- Moving plate of a power-off brake: springs press it on a friction disc, a magnet pulls it back.
- Datum: the disc's face with the brake closed, z = 0. The disc rubs between 30 and 37.4 mm diameter.
- Magnet face at z = 2.95. Its inner pole spans 16.8 to 25 mm diameter, its outer pole 36.4 to 51 mm. The stroke must be 0.15 mm.
- Six springs push from the magnet side, 130 N in all, on a 21.5 mm radius at 30° and every 60°.
- Six fixed posts, 4.97 mm across, on the same radius at 0° and every 60°. They may guide the plate.
- A splined hub, 16 mm across, turns in the middle. The housing's bore is 52.2 mm.
- Torque: 0.77 N m, half of the brake's, at standstill.
- 6,000 a year; dry, up to about 90 °C.

The plate must carry flux, so it is soft low-carbon steel, and it must be flat and exact in thickness. Stamping gives the outline, and grinding both faces brings it to 2.8 mm, which leaves the 0.15 mm stroke.

That thickness is enough for the magnet. Even if the inner pole did all the pulling, 130 N would take 0.30 mWb. Through a ring 25 mm across and 2.8 mm thick that is about 1.35 T, below saturation.

Three of the posts guide it, in holes reamed to 5.03 mm and spaced at 120°. If one post took the whole 0.77 N m, it would see 36 N. Six close holes would fight each other over small errors of position, so the other three posts pass through open notches 5.4 mm wide. The rim is 51 mm across and covers the outer pole. The 17 mm bore clears the hub by 0.5 mm. The guide holes are bevelled on the magnet side, from which the posts enter.

CAD program (CadQuery, mm):

```python
"""Armature. Its three reamed holes slide on the gap spacers and take the torque."""

import cadquery as cq

LEAD_IN = 0.4
BRAKE_D = 51
BRAKE_BOLT_R = 21.5
MOUNT_ANGLE = 0
POST_ANGLE = 60
PLATE_T = 2.8
ARMATURE_BORE = 17
GUIDE_D, CLEARING_W = 5.03, 5.4  # the armature's reamed holes on three spacers, and its notches round the other three


result = (
    cq.Workplane("XY")
    .circle(BRAKE_D / 2)
    .circle(ARMATURE_BORE / 2)
    .extrude(PLATE_T)
    .faces(">Z")
    .workplane(origin=(0, 0, 0))
    .polarArray(BRAKE_BOLT_R + 3, MOUNT_ANGLE, 360, 3)
    .slot2D(6 + CLEARING_W, CLEARING_W)
    .cutThruAll()
    .faces(">Z")
    .workplane(origin=(0, 0, 0))
    .polarArray(BRAKE_BOLT_R, POST_ANGLE, 360, 3)
    .cskHole(GUIDE_D, GUIDE_D + 2 * LEAD_IN, 90)
)
```
